Your part is the main valve of an air nailer, and its inside is also the cylinder for the piston that returns the driver. Datum: the underside of the body's valve shoulder, z up.

The shoulder has a 43 mm throat, 5 mm long. The valve shuts against it from below through a bonded rubber ring, opens 7 mm downward, and is fitted from below. Under it, at rest, is the drive piston's dish, 53 mm across with its floor at z -15. Line air at up to 6.3 bar surrounds the valve above the throat.

A 12.6 mm stem slides through, sealed by a 12.5 x 2.5 O-ring. The return piston, 19.4 mm with a 1.8 mm ring on a 16.3 mm groove, runs with its lower end between z 82 and z 12, and needs line air below it. An actuator with a 23 mm socket, 2 mm deep, is screwed on at z 97 over a 1.5 mm gasket squeezed to 1.2 mm, with three M4 on a 17 mm radius. 4,000 a year.

Valve and cylinder are both round and coaxial, so this is one turned piece of 6061-T6, hard anodised. Both bores are reamed in one chucking, which keeps stem and return piston in line.

The lip is 50 mm across and carries the rubber ring. A groove above it, 38 mm at the root, keys the rubber in, so that air cannot blow it out. The lip's underside lies at z -7 when shut and 1 mm above the dish when open. The 42.4 mm land and the 42 mm top flange both pass the throat.

The tube is 26 mm outside and 19.5 mm inside, which squeezes the return ring by 11%. Two 4 mm ports low in the wall let line air in under the piston. At 6.3 bar the head pulls on the tube with about 870 N; over the 206 mm² left at the ports, that is 4 MPa.

A 22.9 mm spigot centres the actuator, and the M4 threads are 11 mm deep.

The part in CadQuery (millimetres):

```python
"""Poppet. Here z = 0 is the lip's underside, which lies at the brief's z -7 when the valve is shut."""

from math import cos, radians, sin
import cadquery as cq

THROAT = 43
PLAY = 0.1
LIP_D, LIP_T, LAND_D, TUBE_D, FLANGE_D, FLANGE_Z, POPPET_H = 50, 3, THROAT - 0.6, 26, 42, 86, 104
SEAT_KEY = (38, LIP_T, 3)
SPIGOT_D = 23
SPIGOT_H = 2
GASKET_GAP = 1.2
RETURN_BORE, PORT_BORE, GLAND_D, GLAND_H, PORT_Z, PORT_D, STEP_Z = 19.5, 19, 12.7, 8, 13.5, 4, 11
VALVE_SCREWS = [(17 * cos(radians(a)), 17 * sin(radians(a))) for a in (0, 120, 240)]
VALVE_SCREW_DEPTH = 11
GLAND_SEAL = (12.5, 2.5, 17.1, 3, 3.2)


def turned(profile):
    """A profile of (diameter, z) revolved about Z."""
    points = [(d / 2, z) for d, z in profile]
    return cq.Workplane("XZ").polyline(points).close().revolve(360, (0, 0, 0), (0, 1, 0))


def recess(d, root, start, width):
    """What a grooving tool takes between the diameter d and the root."""
    return turned([(d, start), (root, start), (root, start + width), (d, start + width)])


def groove(seal, d):
    return recess(d, *seal[2:])


TAP_DRILL = {3: 2.5, 4: 3.3, 5: 4.2, 6: 5}


def tapped(size, depth):
    """A drilled hole with its point, down from the origin; a thread is drawn at its major diameter."""
    d = TAP_DRILL[size]
    end = depth + size * 0.6
    return turned([(0, 1), (size, 1), (size, -depth), (d, -depth), (d, -end), (0, -end - 0.3 * d)])


POPPET_TOP = POPPET_H + GASKET_GAP + SPIGOT_H
POPPET_HEAD = [(TUBE_D, 11), (LAND_D, 9), (LAND_D, LIP_T), (LIP_D, LIP_T), (LIP_D, 0)]
POPPET_FLANGE = [(SPIGOT_D - PLAY, POPPET_TOP), (SPIGOT_D - PLAY, POPPET_H), (FLANGE_D, POPPET_H), (FLANGE_D, FLANGE_Z)]
POPPET_MOUTHS = [(GLAND_D + 1, 0), (GLAND_D, 1)], [(RETURN_BORE + 1, POPPET_TOP), (RETURN_BORE, POPPET_TOP - 1.5)]

bore = [(GLAND_D, GLAND_H), (PORT_BORE, GLAND_H), (PORT_BORE, STEP_Z), (RETURN_BORE, STEP_Z)]
poppet = (
    turned([*POPPET_FLANGE, (TUBE_D, FLANGE_Z), *POPPET_HEAD, *POPPET_MOUTHS[0], *bore, *POPPET_MOUTHS[1][::-1]])
    .cut(recess(THROAT, *SEAT_KEY))
    .cut(groove(GLAND_SEAL, GLAND_D - 1))
)

port = cq.Workplane("YZ").center(0, PORT_Z).circle(PORT_D / 2).extrude(TUBE_D / 2 + 1, both=True)
poppet = poppet.cut(port)

valve_screw = tapped(4, VALVE_SCREW_DEPTH)
for x, y in VALVE_SCREWS:
    poppet = poppet.cut(valve_screw.translate((x, y, POPPET_H)))

result = poppet
```
